- What it does: carries a 4 kg welding head on the end of a boom, lets it swivel 90 degrees each way by hand, and passes the laser beam.
- Datum: the head's rear face, on the beam axis; distances run back toward the boom.
- Head: 36 mm pilot bore, 4 mm deep, and M4 threads on a 41 mm square. Its middle is 39 mm ahead of the datum.
- Boom: a split clamping collar, 40 mm bore, from 85 to 109 mm. Then a plate with a 40.4 mm hole, from 109 to 119 mm.
- Behind the plate, two 6 mm stop pins reach back to 125 mm, 26 mm either side of the axis and 6 mm above it. The neck needs something that meets them, and that keeps it from being pulled out.
- Beam: up to 22 mm across; nothing may stand in it.
- Black, clean inside. 200 a year.

Round, hollow and concentric: this is lathe work. I turn it from 6061 bar and black anodise it against stray light. A 25 mm bore leaves the beam 1.5 mm all round.

At the head, a 35.9 mm pilot centres it and a 68 mm flange, 6 mm thick, takes four M4 screws. The body is 48 mm to a shoulder at 84.9 mm, then a 39.96 mm spigot runs through collar and plate to 131 mm.

A 5.97 mm cross hole at 122.1 mm takes a pressed 6 mm pin. The pin meets the boom's stops and also sits 0.1 mm behind the plate. With 0.1 mm at the shoulder the neck can shift only 0.2 mm, even with the clamp loose, and the head can't fall off.

Strength is no concern: 4 x 9.81 x 0.148 = 5.8 N·m gives about 1 MPa in the spigot. Its size comes from the bore and the clamp.

CAD program (FreeCAD, mm):

```python
"""Head neck. z runs back from the head block's rear face and y points down, so the stop pin's hole is on the underside."""

import FreeCAD as App
import Part
from FreeCAD import Vector

DOWN = Vector(0, 0, -1)
BACK = Vector(0, 1, 0)


def both(v, about=0):
    return (about - v, about + v)


CLEAR = {3: 3.4, 4: 4.5, 5: 5.5, 6: 6.6, 8: 9, 10: 11, 12: 13.5}
BOOM_Y = 196
END_PLATE_T = 10
HEAD_Y = 38
HEAD_BACK = 39
NOSE = BOOM_Y - END_PLATE_T - HEAD_Y
COLLAR_T = 24
SPIGOT_D = 40
NECK_SQUARE = 41
STOP_PIN_HOLE = 5.97
STOP_PIN_Y = 3.1


def turned(profile):
    """Revolves a profile of (radius, z) about z."""
    points = [Vector(r, 0, z) for r, z in profile]
    face = Part.Face(Part.makePolygon(points + points[:1]))
    return face.revolve(Vector(0, 0, 0), Vector(0, 0, 1), 360)


def holes(points, way, d, depth):
    """Holes into a face that looks along way."""
    return [Part.makeCylinder(d / 2, depth, p, -way) for p in points]


shoulder, end, spigot = NOSE - HEAD_BACK - COLLAR_T - 0.1, NOSE - HEAD_BACK + END_PLATE_T + 12, SPIGOT_D / 2 - 0.02
part = turned([(12.5, -3), (17.45, -3), (17.95, -2.5), (17.95, 0), (34, 0), (34, 6), (24, 6), (24, shoulder), (spigot, shoulder), (spigot, end - 1), (spigot - 1, end), (12.5, end)])
corners = [Vector(x, y, 0) for x in both(NECK_SQUARE / 2) for y in both(NECK_SQUARE / 2)]
part = part.cut(holes(corners, DOWN, CLEAR[4], 6))
part = part.cut(holes([Vector(0, SPIGOT_D / 2, NOSE - HEAD_BACK + END_PLATE_T + STOP_PIN_Y)], BACK, STOP_PIN_HOLE, 9))  # stop pin

result = part
Part.show(result)
```
